Rear bearing plate of the geared movement in a dial pressure gauge. Positions are in mm from the pointer shaft's axis, x right and y up, seen from the front.

- Pointer shaft at (0, 0) and sector arbor at (23.4, 0). Both turn on 1.16 mm pivots that reach 1.5 mm back from the plate's front face, and want about 0.04 mm of play.
- Two pillars at (9.61, ±9.22), with 1.9 mm tenons that are staked behind the plate.
- The socket carries the plate on a flat seat, with two M3 screws at (±6, -23.5). A straight shoulder at y = -27.5 must square the movement.
- Keep clear of a tube coil left of x = -14, and of a rivet at (29, 27) that is fitted from behind.
- The gear train loads the pivots with well under 1 N, but the press jolts.
- It runs in glycol at -10 to +50 °C.
- Yearly need: 20,000.

The plate has to hold two pivots 23.4 mm apart, because that distance sets how the gears mesh. Both pivot holes are therefore punched at one station of the die and then sized to 1.2 mm, which leaves 0.04 mm of play.

Blanking from 1.2 mm brass C260 suits a flat part at 20,000 a year. Brass also serves as the bearing, so no bushes are needed. The pivots come 0.3 mm through the back.

The outline runs 4 mm outside the outermost hole centres. The narrowest web, beside the 3.2 mm screw holes, is then 2.4 mm, twice the sheet's thickness, so the punches do not tear it. The lower pillar's hole falls well inside this outline.

The same 4 mm puts the straight bottom edge at y = -27.5, where it meets the socket's shoulder. The screws have 0.2 mm of clearance and could not square the movement by themselves.

The part in build123d (millimetres):

```python
"""Back plate."""

from math import cos, radians, sin
from build123d import *

def polar(radius, angle):
    return Vector(radius * cos(radians(angle)), radius * sin(radians(angle)))


MOVEMENT_SCREWS = [(-6, -23.5), (6, -23.5)]
PLATE_T = 1.2
PLATE_EDGE = 4
MOVEMENT_SCREW_HOLE = 3.2
MODULE = 0.3
PINION_TEETH = 12
SECTOR_TEETH = 144
PIVOT_D = 1.2
SECTOR_CUT_TEETH = 13
PILLAR_D, TENON_D, STOP_R = 3.5, 2, 16.5  # the pillars are the zero stop and the overload stop
RATIO = SECTOR_TEETH / PINION_TEETH
POINTER_TRAVEL = 275  # from stop to stop
SECTOR_TRAVEL = POINTER_TRAVEL / RATIO
SECTOR_HALF = SECTOR_CUT_TEETH * 180 / SECTOR_TEETH
ARBOR = Vector(MODULE * (PINION_TEETH + SECTOR_TEETH) / 2, 0)
STOP_ANGLE = 180 - SECTOR_TRAVEL / 2 - SECTOR_HALF
ZERO_PILLAR = ARBOR + polar(STOP_R, STOP_ANGLE) + polar(PILLAR_D / 2, STOP_ANGLE - 90)
OVERLOAD_PILLAR = Vector(ZERO_PILLAR.X, -ZERO_PILLAR.Y)  # also holds the hairspring
PILLARS = [(pillar.X, pillar.Y) for pillar in (ZERO_PILLAR, OVERLOAD_PILLAR)]


def outline(corners):
    """A face from corners (x, y) and rounded corners (x, y, radius)."""
    with BuildSketch(mode=Mode.PRIVATE) as sketch:
        with BuildLine():
            Polyline([corner[:2] for corner in corners], close=True)
        make_face()
        for corner in corners:
            if len(corner) == 3:
                fillet(sketch.vertices().sort_by_distance(corner[:2])[0], corner[2])
    return sketch.sketch


def rounded_hull(centres, radius):
    """A plate that stands one radius beyond a convex ring of centres."""
    with BuildSketch(mode=Mode.PRIVATE) as sketch:
        add(outline(centres))
        offset(amount=radius)
    return sketch.sketch


corners = [(0, 0), *MOVEMENT_SCREWS, (ARBOR.X, 0), PILLARS[0]]
pinion_hole = PIVOT_D
screws = MOVEMENT_SCREWS

with BuildPart() as plate:
    with BuildSketch():
        add(rounded_hull(corners, PLATE_EDGE))
        Circle(pinion_hole / 2, mode=Mode.SUBTRACT)
        with Locations(ARBOR):
            Circle(PIVOT_D / 2, mode=Mode.SUBTRACT)
        with Locations(PILLARS):
            Circle(TENON_D / 2, mode=Mode.SUBTRACT)
        for screw in screws:
            with Locations(screw):
                Circle(MOVEMENT_SCREW_HOLE / 2, mode=Mode.SUBTRACT)
    extrude(amount=PLATE_T)

result = plate.part
```
